A slotted nut on a steering stud must be kept from turning by something a mechanic can fit by hand, see in place and use again.

Heights are from the nut's seat. The stud is 11.1 mm in diameter with a 3 mm cross hole at 10. The nut is 19 mm across flats, about 22 across corners and 12 high. It has six slots, 4 mm wide, from 6.8 up to its top, two of them in line with the hole. Round its outside runs a groove, 18 mm in diameter at the bottom, from 6.8 to 9.2.

The part carries no clamping load; it only stops the nut backing off, and must not shake out on rough, salted roads. 100,000 are needed each year.

One piece of spring wire does both jobs: a straight leg locks the nut, and a sprung leg keeps the straight one in. Wire of 1.6 mm passes easily through the 3 mm hole. The straight leg runs 21.5 mm past the stud's axis, so it crosses the whole nut and shows on the far side.

The wire then turns back in a loop, 17 mm from the axis, which gives fingers something to pull. The second leg curves round the nut and ends in a hook. Swung down about 13°, it drops from the hole's level into the groove, and the hook enters a slot.

All bends lie in one plane, so a wire former makes the clip in one run. The hooked leg is closed further than it sits on the nut, so it grips. Zinc plating protects it, but the bath charges hard spring wire with hydrogen, which can crack it at the bends days later. The clips must therefore be baked at about 200 °C, starting within four hours of plating.

The part in FreeCAD (millimetres):

```python
"""Clip pin, drawn flat, before it is swung down. The straight leg lies along x: x = 0 is at the stud's axis, and z = 0 at the cross hole's, 10 mm above the nut's seat."""

import math

import FreeCAD as App
import Part
from FreeCAD import Vector

CLIP_WIRE, CLIP_BEND, CLIP_SWEEP, CLIP_HOOK = 1.6, 2.4, 6, 1.8
CLIP_BACK = 17.2
CLIP = [(-21.5, 0), (9.8, 0), (13, -5.2), (CLIP_BACK, -2.6), (CLIP_BACK, 8.8), (13.8, 11.3), (9.3, 6), (1, 9.5), (-10.4, 10.3), (-4.3, 6.2)]
CLIP_RADII = [CLIP_BEND] * 6 + [CLIP_SWEEP, CLIP_HOOK]

points = [Vector(x, y, 0) for x, y in CLIP]
edges = []
last = points[0]
for before, c, after, radius in zip(points, points[1:], points[2:], CLIP_RADII):
    u = (before - c).normalize()
    v = (after - c).normalize()
    half = u.getAngle(v) / 2
    start = c + u * (radius / math.tan(half))
    middle = c + (u + v).normalize() * (radius / math.sin(half) - radius)
    end = c + v * (radius / math.tan(half))
    edges.append(Part.LineSegment(last, start).toShape())
    edges.append(Part.Arc(start, middle, end).toShape())
    last = end
edges.append(Part.LineSegment(last, points[-1]).toShape())
path = Part.Wire(edges)

profile = Part.Wire(Part.makeCircle(CLIP_WIRE / 2, points[0], Vector(1, 0, 0)))
result = path.makePipeShell([profile], True, False)
Part.show(result)
```
